We need the floor of a bay where a robot parks to have its wet pads washed. Datum: ground, on the centreline; y runs backward, mm.
- Robot: 70 mm tyres, 23 wide, at x ±126.5, stand on a 5° climb, 21.5 high at y −72. They carry 33 N, or 17 N while the pads press; 5.5 N pushes them out.
- Loose wash plate: x ±130, y −50 to 82, tail to y 131.
- Waste pipe, 6 across, ends at (−62, 122, 10.5).
- Base: top at z 4; ribs on it at x ±30, ±90 and ±150 fall from z 13.1 at y −66 to z 9.8 at y 120, and others at y −50, 0, 50 and 100 stand to z 9.4; screw seats at z 7, (±190, 35), (±187, −82), (±101, 131).
- Roof, 150 N: seats at z 144.5, (±192, −45), (±132, 118). Its wall meets yours at z 69.5: x ±177.5, y 105, rear corners of radius 90, with a shaft x ±80 to y 140.
- Guide pins, 4 across, rollers from z 21: (±172, −115).
- Ramp, x ±177, joins at y −121.
- Room: x ±204.5, y 153.5, its corners rounded through (±188, 116) and (±188, −104).

100,000 a year.

One ABS moulding can be ramp, basin and roof support together, and at this volume its mould pays. The top is a 3 mm skin on the 5° plane, with cross ribs down to the base at y −119 and under the tyres at y −72.

The tray is sunk into that plane. Its floor falls 1° to the back, where a 20 mm sump lies 4 mm deeper and leaves the pipe's mouth 1.5 mm above its bottom. The last water therefore gathers where it can be drawn off.

A 2.1 mm hump stands ahead of each tyre. Its 12.5° face holds 33 N × 0.22 = 7.3 N with the pads raised, but only 3.8 N while they press. The wheel gearing must hold the rest, which needs a test.

Four hollow posts carry the roof straight to its seats. Hollow posts keep the walls even, so they sink less. The bay wall rises to z 69.5 and tapers on both faces to leave the mould. Low cross ribs give the tyres grip at the entry.

The part in build123d (millimetres):

```python
"""Dock floor."""

import math
from build123d import *

def both(*points):
    """The points and their mirror images across x = 0."""
    return [(s * p[0], *p[1:]) for p in points for s in SIDES]


STOUT, WALL, THIN, RIB = 3.0, 2.4, 1.8, 1.6  # station, robot, small mouldings, ribs
DRAFT, RIB_DRAFT = 1.0, 0.6
BOSS, PILOT, CLEAR = 6.4, 2.3, 3.3  # for thread-forming screws of 2.9
SIDES = (1, -1)
TOWER_HALF, TOWER_BACK, TOWER_FRONT = 211.0, 160.0, 156.6  # outside of the housing round the bay, at z 25
SIDE_LEAN, FRONT_LEAN, SHELL_DRAFT = 1.05, 3.7, 0.8
FRONT_FULLNESS = 3.8
BACK_FULLNESS = 4.5
PLINTH = 25.0
SHELL_TOP = 428.6
TUCK, TUCK_FROM = 3.3, 395.0  # above z 395 the housing's back rounds in
ARCH_Y = -104.0
BAY_HALF = 177.5
BAY_TOP = 144.3
BAY_BACK = 105.0
BAY_SPLIT = 69.5
CHASE_HALF, CHASE_BACK = 80.0, 140.0  # shaft behind the bay for air, water and contacts
RAMP_SLOPE, AXLE_Y, AXLE_FLOOR = 5.0, -72.0, 21.5  # where the docked robot's tyres stand
RAMP_HALF = 177.0
RAMP_BACK = -121.0
TRACK_FROM, TRACK_TO, TRACK_PITCH = 92.0, 148.0, 7.0
FOOT_T = 1.0
BASE_TOP, BASE_CUP = FOOT_T + STOUT, 7.0
BASE_SCREWS = both((190, 35), (187, -82), (101, 131))
GUIDES = both((172, -115))
GUIDE_Z = 21.0
GUIDE_PIN = 4.0
TRAY_Y, TRAY_R, TRAY_FLOOR, TRAY_FALL, SUMP_D, SUMP_Z = 16.0, 72.0, 13.0, 1.0, 20.0, 9.0  # its floor falls toward the sump
CHOCK_X, CHOCK_AT, CHOCK = (112.0, 141.0), 12.5, 2.1
ROOF_Z = BAY_TOP + 0.2
ROOF_SCREWS = both((192, -45), (132, 118))
DIP_PIPES = both((62, 122))
MOP_X = 64.0
DOCK = Pos(0, AXLE_Y, AXLE_FLOOR) * Rot(RAMP_SLOPE, 0, 0)  # the robot's place in the station
CUT, KEEP = Mode.SUBTRACT, Mode.INTERSECT
ALONG_X = Plane.YZ  # sketch in y, z; heights are x


def slope(degrees):
    return math.tan(math.radians(degrees))


def polar(centre, radius, degrees):
    return centre[0] + radius * math.cos(math.radians(degrees)), centre[1] + radius * math.sin(math.radians(degrees))


def bearing_of(a, b):
    return math.degrees(math.atan2(b[1] - a[1], b[0] - a[0]))


def chain(runs):
    """A closed wire through corners (p,) and arcs (start, middle, end), with straights between them."""
    edges = []
    for run, following in zip(runs, runs[1:] + runs[:1]):
        if len(run) == 3:
            edges.append(Edge.make_three_point_arc(*run))
        if (Vector(run[-1]) - Vector(following[0])).length > 1e-5:
            edges.append(Edge.make_line(run[-1], following[0]))
    return Wire(edges)


def outline(*corners):
    """A sketch through corners (x, y) or (x, y, radius). Like every sketch here it is a function of its inset."""
    if sum(a[0] * b[1] - b[0] * a[1] for a, b in zip(corners, corners[1:] + corners[:1])) < 0:
        corners = corners[::-1]

    def wire(inset=0.0):
        runs = []
        for k, corner in enumerate(corners):
            here = Vector(corner[:2])
            u, v = (here - Vector(corners[k - 1][:2])).normalized(), (Vector(corners[(k + 1) % len(corners)][:2]) - here).normalized()
            turn, inward = math.atan2(u.cross(v).Z, u.dot(v)), Vector(-u.Y - v.Y, u.X + v.X).normalized()
            here += inward * (inset / math.cos(turn / 2))
            if len(corner) < 3 or not corner[2]:
                runs.append((here,))
                continue
            way = math.copysign(1, turn)
            radius = max(corner[2] - way * inset, 0.2)
            reach = radius * math.tan(abs(turn) / 2)
            runs.append((here - u * reach, here + inward * (way * radius * (1 / math.cos(turn / 2) - 1)), here + v * reach))
        return chain(runs)

    return wire


def symmetric(*corners):
    """An outline from its right half."""
    return outline(*corners, *[(-c[0], *c[1:]) for c in corners[::-1] if c[0]])


def rectangle(x0, x1, y0, y1, r=0):
    return outline((x0, y0, r), (x1, y0, r), (x1, y1, r), (x0, y1, r))


def pad(centre, length, width, r=0, angle=0):
    """A rectangle about its centre, its length turned by angle."""
    return outline(*[(*polar(polar(centre, a * length / 2, angle), b * width / 2, angle + 90), r) for a, b in ((-1, -1), (1, -1), (1, 1), (-1, 1))])


def lofted(sketch, *levels, on=Plane.XY):
    """The sketch carried through levels (height, inset)."""
    return Solid.make_loft([sketch(inset).moved(on.offset(z).location) for z, inset in levels], ruled=True)


def plate(sketch, z0, z1, inset=0.0, on=Plane.XY):
    """A straight extrusion."""
    return Solid.extrude(Face(sketch(inset).moved(on.offset(z0).location)), on.z_dir * (z1 - z0))


def drafted(sketch, z0, z1, inset=0.0, draft=DRAFT, on=Plane.XY):
    """An extrusion that narrows from z0 to z1."""
    return lofted(sketch, (z0, inset), (z1, inset + abs(z1 - z0) * slope(draft)), on=on)


def fence(sketch, z0, z1, t=RIB, draft=RIB_DRAFT, on=Plane.XY):
    """A wall round the sketch, t thick at its root z0 and drafted on both faces."""
    return drafted(sketch, z0, z1, -t, draft, on) - drafted(sketch, z0, z1, 0, -draft, on)


def turned(centre, *profile, on=Plane.XY):
    """A profile (radius, height) revolved about an upright axis."""
    face = Face(Wire.make_polygon([(r, 0, z) for r, z in profile]))
    return Solid.revolve(face, 360, Axis.Z).moved(on.location * Pos(*centre[:2]))


def post(centre, z0, z1, d, draft=DRAFT, on=Plane.XY):
    """A round boss, d across at its tip z1."""
    return turned(centre, (0, z0), (d / 2 + abs(z1 - z0) * slope(draft), z0), (d / 2, z1), (0, z1), on=on)


def pin(centre, z0, z1, d, on=Plane.XY):
    return Solid.make_cylinder(d / 2, abs(z1 - z0), on).moved(Pos(on.from_local_coords((*centre[:2], min(z0, z1))) - on.origin))


def block(x0, x1, y0, y1, z0, z1):
    return Solid.make_box(abs(x1 - x0), abs(y1 - y0), abs(z1 - z0), Plane((min(x0, x1), min(y0, y1), min(z0, z1))))


def rib(a, b, z0, z1, t=RIB, on=Plane.XY):
    """A straight rib from a to b, t thick at its root z0."""
    return drafted(pad(((a[0] + b[0]) / 2, (a[1] + b[1]) / 2), math.dist(a, b), t, 0, bearing_of(a, b)), z0, z1, 0, RIB_DRAFT, on)


def pilot(centre, z0, z1, d=PILOT, on=Plane.XY):
    """A cored hole for a thread-forming screw that enters at z0, with its lead-in."""
    way = math.copysign(1, z1 - z0)
    return turned(centre, (0, z0), (d / 2 + 0.4, z0), (d / 2, z0 + way * 0.5), (d / 2, z1), (0, z1), on=on)


def column(centre, z0, z1, d=9.0):
    """A tall screw post, up or down, from the floor's far face z0 to its tip z1: the post, and its core and pilot hole."""
    way = math.copysign(1, z1 - z0)
    root, neck = d / 2 + abs(z1 - z0) * slope(DRAFT), z1 - way * 9
    shoulder = d / 2 + 9 * slope(DRAFT)
    solid = turned(centre, (0, z0), (root, z0), (shoulder, neck - way), (BOSS / 2 + 0.15, neck + way), (BOSS / 2, z1), (0, z1))
    core = turned(centre, (0, z0), (root - THIN, z0), (shoulder - THIN, neck - 2 * way), (PILOT / 2, neck), (PILOT / 2, z1 - way * 0.5), (PILOT / 2 + 0.4, z1), (0, z1))
    return solid, core


def add_columns(places, z0, z1, d=9.0, kind=column):
    solids, cores = zip(*[kind(p, z0, z1, d) for p in places])
    add(solids)
    add(cores, mode=CUT)


def add_bosses(places, z0, z1, deep=9.0, d=BOSS, hole=PILOT, on=Plane.XY):
    """Screw bosses from z0 to their tips z1."""
    add([post(p, z0, z1, d, on=on) for p in places])
    add([pilot(p, z1, z1 - math.copysign(deep, z1 - z0), hole, on) for p in places], mode=CUT)


def add_holes(places, z0, z1, d=CLEAR, on=Plane.XY):
    add([pin(p, z0, z1, d, on) for p in places], mode=CUT)


def ramp_z(y):
    return AXLE_FLOOR + (y - AXLE_Y) * slope(RAMP_SLOPE)


def full_point(degrees, half, front, back, fullness=(FRONT_FULLNESS, BACK_FULLNESS), lean=0.0):
    """A point of a rounded square about the origin."""
    c, s = polar((0, 0), 1, degrees)
    n, depth = (fullness[1], back) if s > 0 else (fullness[0], front)
    r = (abs(c) ** n + abs(s) ** n) ** (-1 / n)
    return (half - slope(lean) * abs(depth * r * s)) * r * c, depth * r * s


def tower_point(degrees, z, inset=0.0):
    tuck = TUCK * (max(z - TUCK_FROM, 0) / (SHELL_TOP - TUCK_FROM)) ** 2
    rise = z - PLINTH
    return full_point(degrees, TOWER_HALF - rise * slope(SIDE_LEAN) - inset, TOWER_FRONT - rise * slope(FRONT_LEAN) - inset, TOWER_BACK - tuck - inset, lean=SHELL_DRAFT)


def curve(point):
    """A closed wire of a back and a front half through point(degrees)."""
    halves = []
    for start in (0, 180):
        ways = [(Vector(point(a + 0.001)) - Vector(point(a))) * 6000 for a in (start, start + 179.999)]
        halves.append(Edge.make_spline([point(start + 6 * k) for k in range(31)], ways, parameters=list(range(31)), scale=False))
    return Wire(halves)


def tower_plan(z):
    return lambda inset=0.0: curve(lambda a: tower_point(a, z, inset))


def under_ramp(drop=0.0):
    """All that lies below the plane which the robot climbs."""
    return plate(outline((-300, -40), (200, -40), (200, ramp_z(200) - drop), (-300, ramp_z(-300) - drop)), -260, 260, on=ALONG_X)


def under_tray(drop=0.0):
    """All that lies below the tray's floor."""
    z = lambda y: TRAY_FLOOR + (DIP_PIPES[1][1] - y) * slope(TRAY_FALL) - drop
    return plate(outline((-300, -40), (200, -40), (200, z(200)), (-300, z(-300))), -260, 260, on=ALONG_X)


def track_ribs(ys):
    return [plate(outline((y - 0.9, ramp_z(y) - 0.5), (y + 0.9, ramp_z(y) - 0.5), (y + 0.6, ramp_z(y) + 0.5), (y - 0.6, ramp_z(y) + 0.5)), s * TRACK_FROM, s * TRACK_TO, on=ALONG_X) for y in ys for s in SIDES]


BAY = symmetric((BAY_HALF, -200), (BAY_HALF, BAY_BACK, 90), (CHASE_HALF, BAY_BACK, 5), (CHASE_HALF, CHASE_BACK, 8))
TRAY = symmetric((MOP_X + TRAY_R, TRAY_Y - TRAY_R, 68), (MOP_X + TRAY_R, TRAY_Y + TRAY_R, 58), (CHASE_HALF - 6, TRAY_Y + TRAY_R, 3.5), (CHASE_HALF - 6, CHASE_BACK - 4, 6))


def chocks(drop, inset):
    """A hump ahead of each docked tyre, which makes a pocket of the slope."""
    hump = outline((-3, -1), (-3, 0), (-CHOCK_AT, CHOCK), (-CHOCK_AT - 2, CHOCK), (-CHOCK_AT - 15, 0), (-CHOCK_AT - 15, -1))
    return [plate(hump, s * (CHOCK_X[0] + inset), s * (CHOCK_X[1] - inset), on=ALONG_X).moved(Pos(0, 0, -drop) * DOCK) for s in SIDES]


sump = DIP_PIPES[1]
with BuildPart() as floor:
    add(drafted(tower_plan(45), 5, 45, 7) - block(-220, 220, -170, ARCH_Y + 0.3, 0, 50))
    add(drafted(rectangle(-RAMP_HALF, RAMP_HALF, RAMP_BACK + 0.3, -60), 5, 45))
    add(under_ramp(), mode=KEEP)
    add(under_ramp(STOUT) - (drafted(TRAY, 45, 5, -STOUT) - under_tray(STOUT)), mode=CUT)
    add(fence(BAY, 10, BAY_SPLIT, 3.0) - under_ramp(1) - block(-220, 220, -210, ARCH_Y + 0.3, 0, 80))
    add(drafted(TRAY, 45, 5) - under_tray(), mode=CUT)
    add(post(sump, TRAY_FLOOR - 1, SUMP_Z - STOUT, SUMP_D + 2 * WALL))
    add(post(sump, TRAY_FLOOR + 1, SUMP_Z, SUMP_D), mode=CUT)
    add(chocks(0, 0))
    add(chocks(STOUT, STOUT), mode=CUT)
    add([rib((12 - RAMP_HALF, y), (RAMP_HALF - 12, y), ramp_z(y) - 1, BASE_TOP, 2) for y in (RAMP_BACK + 2, AXLE_Y)])
    add([rib((s * x, -68), (s * x, 100), 40, TRAY_FLOOR - 2, 2.2) & under_ramp(1) for s in SIDES for x in (146, 166)])
    add(track_ribs([RAMP_BACK + 4 + TRACK_PITCH * k for k in range(3)]))
    for x, y in BASE_SCREWS:
        if y < 0:
            add_bosses([(x, y)], ramp_z(y) - 1, BASE_CUP)
        else:
            add_columns([(x, y)], ramp_z(y) + 0.6, BASE_CUP)
    for x, y in ROOF_SCREWS:
        add_columns([(x, y)], ramp_z(y) - STOUT - 0.8, ROOF_Z, 11)
    add([post(p, ramp_z(p[1]) - 1, GUIDE_Z - 0.2, 8.8) for p in GUIDES] + [post(p, ramp_z(p[1]) - 1, 9, 8.6) for p in GUIDES])
    add_holes(GUIDES, 5, 25, GUIDE_PIN)

result = floor.part
```
